We need the link between a welding robot's tool mount and the insulating block that carries the torch. Datum: the middle of the mount's end face, x outward, y sideways, z up.

The mount is 38 mm wide and 24 high there, with M8 threads at y ±9 and 4 mm pins at y ±14, z −7.5. The block's face is at x 26, reaching from z −36 to −92 and 31 mm to each side. It has M8 inserts, 11 mm deep, at y 0, z −48 and −82, and 4 mm holes at (12, −41) and (−12, −87), for pins that are pressed into your part.

Live screws lie in that face under 9.5 mm caps, at y ±24, z −46 and −82. Your part is earthed, so leave the caps uncovered. In a crash each insert sees 300 N, as a couple, before the torch trips. The torch tip must return to its place after a change. 800 a year.

The torch's position depends on two parallel faces with pins in both, so the part is milled from 6061-T6 and anodised. A bent plate would not hold the faces true enough, and 800 a year don't justify a casting with the same machining.

All the shape is in the side outline, cut in one pass round a block; the holes then go straight across. At the mount it is 26 mm thick. Below, the back is cut away by 8 mm to save weight, leaving 18.

The width is 38 mm, the same as the mount, and ends 0.25 mm short of the caps on either side.

The couple is 300 × 0.034 = 10 N m. Across a counterbore about 24 mm of width is left: 10,000 / (24 × 18² / 6) = 8 MPa. All four M8 heads are sunk, the lower two by 8.5 mm, so that they end below the back face. Two reamed 4 mm holes at each joint bring the torch back to its place.

CAD program (CadQuery, mm):

```python
"""Angle bracket.

The origin is the centre of the robot's wrist; the middle of the mount's end face lies at (70, 0, -112). The axes point as in the brief.
"""

import cadquery as cq

FLANGE_REACH = 100
CLEAR = {3: 3.4, 4: 4.5, 5: 5.5, 6: 6.6, 8: 9, 10: 11, 12: 13.5, 16: 18}
DOWEL_LENGTH = {4: 10, 5: 12, 6: 16, 8: 16, 10: 20}  # ISO 2338, half in each piece

MOUNT_T = 24
MOUNT_END = 70
MOUNT_HALF = 19
MOUNT_THREADS = [(y, -FLANGE_REACH - MOUNT_T / 2) for y in (-9, 9)]
MOUNT_DOWELS = [(-14, -119.5), (14, -119.5)]  # each joint of the torch's holder has two, so that the tool point repeats
BRACKET_X = 96
BRACKET_BACK = 78
BRACKET_SHAPE = [  # corners (x, z, rounding)
    (MOUNT_END, -102, 1),
    (MOUNT_END, -130, 4),
    (BRACKET_BACK, -142, 8),
    (BRACKET_BACK, -216, 3),
    (BRACKET_X, -216, 3),
    (BRACKET_X, -112, 4),
    (88, -102, 3),
]
BRACKET_HOLES = [(-160, 0), (-194, 0)]  # (z, y)
BRACKET_SINK, BRACKET_DOWELS = 8.5, [(12, -153), (-12, -199)]


def dowel_hole(d):
    """What a reamer takes away, from the origin toward -X."""
    r, depth = d / 2, DOWEL_LENGTH[d] / 2 + 1
    tip = depth + 0.6 * r  # the drill's point
    return (
        cq.Workplane("XY")
        .polyline([(0, 0), (0, r), (-depth, r), (-tip, 0.05), (-tip, 0)])
        .close()
        .revolve(360, (0, 0), (1, 0))
    )


bracket = (
    cq.Workplane("XZ")
    .polyline([(x, z) for x, z, r in BRACKET_SHAPE])
    .close()
    .extrude(MOUNT_HALF, both=True)
)
for x, z, r in BRACKET_SHAPE:
    bracket = bracket.edges(cq.selectors.NearestToPointSelector((x, 0, z))).fillet(r)

# screws into the mount
bracket = (
    bracket.copyWorkplane(cq.Workplane("YZ", origin=(BRACKET_X, 0, 0)))
    .pushPoints(MOUNT_THREADS)
    .cboreHole(CLEAR[8], 14, 15)
)

# screws through the bracket's leg
bracket = (
    bracket.copyWorkplane(cq.Workplane("ZY", origin=(BRACKET_BACK, 0, 0)))
    .pushPoints(BRACKET_HOLES)
    .cboreHole(CLEAR[8], 14, BRACKET_SINK)
)

# dowels
for y, z in BRACKET_DOWELS:
    bracket = bracket.cut(dowel_hole(4).translate((BRACKET_X, y, z)))
for y, z in MOUNT_DOWELS:
    bracket = bracket.cut(dowel_hole(4).mirror("YZ").translate((MOUNT_END, y, z)))

result = bracket
```
